- Hangs a steel cutting template below a holder block.
- Datum: top face of the template. The block's underside is 45 mm above it; the block is 41 mm high with a 12.2 mm hole.
- On the block lie a 6 mm washer and an M12 nut, 10.8 mm high.
- The template is 8 mm thick and is held from below by one M8 × 20 countersunk screw.
- Load: 7 kg hanging. During a cut, a roller drives along the template's edge with up to 10 N, as far as 250 mm from the centre, and the template must not turn. Pulling the roller off the edge takes up to 40 N sideways.
- Templates are changed often.
- Five posts a year.

The template must not turn during a cut: 10 N at 250 mm is 2.5 N·m, on a single central screw. The post therefore has a broad Ø25 foot. With 5 kN in the M8 screw and a friction coefficient of 0.15, that face holds about 5,000 × 0.15 × 8.5 mm = 6 N·m. Pulling the roller off with 40 N at a far corner could exceed that, so it is taken off near the middle of a side.

The same Ø25 runs up 45 mm and ends in a shoulder against the block. The nut pulls the shoulder tight, so the side force is taken by a wide face and not by the thread.

Above it a Ø12 shank passes through the block and carries 30 mm of M12 thread. The thread's relief groove begins 33 mm above the shoulder, inside the block, so the nut always clamps. The shank ends 9 mm above the nut.

It is turned from S235 bar in one piece, 112 mm long. The foot has 15 mm of M8 thread; the screw uses 12.

The part in CadQuery (millimetres):

```python
"""Template post."""

import cadquery as cq

POST_D = 25
POST_STUD = 12
POST_TOP = 732
POST_THREAD = 30
BLOCK_Z = (665, 706)
TEMPLATE_Z = 612
TEMPLATE_T = 8
PITCH = {8: 1.25}
TAP_DRILL = {8: 6.8}

EDGE = 0.5
THREAD_EDGE = 1.2

POST_Z = TEMPLATE_Z + TEMPLATE_T
POST_L = POST_TOP - POST_Z
SHOULDER = BLOCK_Z[0] - POST_Z
THREAD_Z = POST_L - POST_THREAD
POST_R = POST_D / 2
STUD_R = POST_STUD / 2
NECK_R = (POST_STUD - 2.6) / 2

# Outline (r, z) of the shaft from z = 0 upward.
POST_OUT = [
    (0, 0),
    (POST_R - EDGE, 0),
    (POST_R, EDGE),
    (POST_R, SHOULDER - EDGE),
    (POST_R - EDGE, SHOULDER),
    (STUD_R, SHOULDER),
    (STUD_R, THREAD_Z - 4),
    (NECK_R, THREAD_Z - 4),
    (NECK_R, THREAD_Z),
    (STUD_R - THREAD_EDGE, THREAD_Z),
    (STUD_R, THREAD_Z + THREAD_EDGE),
    (STUD_R, POST_L - THREAD_EDGE),
    (STUD_R - THREAD_EDGE, POST_L),
    (0, POST_L),
]

# A blind threaded hole is drilled three pitches deeper than its thread.
M = 8
TAP_DEPTH = 15
DRILL_D = TAP_DRILL[M]
DRILL_DEPTH = TAP_DEPTH + 3 * PITCH[M]
POST_END_HOLE = [                                 # the template's screw
    (0, 0),
    (M / 2, 0),
    (M / 2, TAP_DEPTH),
    (DRILL_D / 2, TAP_DEPTH),
    (DRILL_D / 2, DRILL_DEPTH),
    (0, DRILL_DEPTH + 0.3 * DRILL_D),
]

hole = cq.Workplane("XZ").polyline(POST_END_HOLE).close().revolve(360, (0, 0, 0), (0, 1, 0))

result = (
    cq.Workplane("XZ")
    .polyline(POST_OUT)
    .close()
    .revolve(360, (0, 0, 0), (0, 1, 0))
    .cut(hole)
)
```
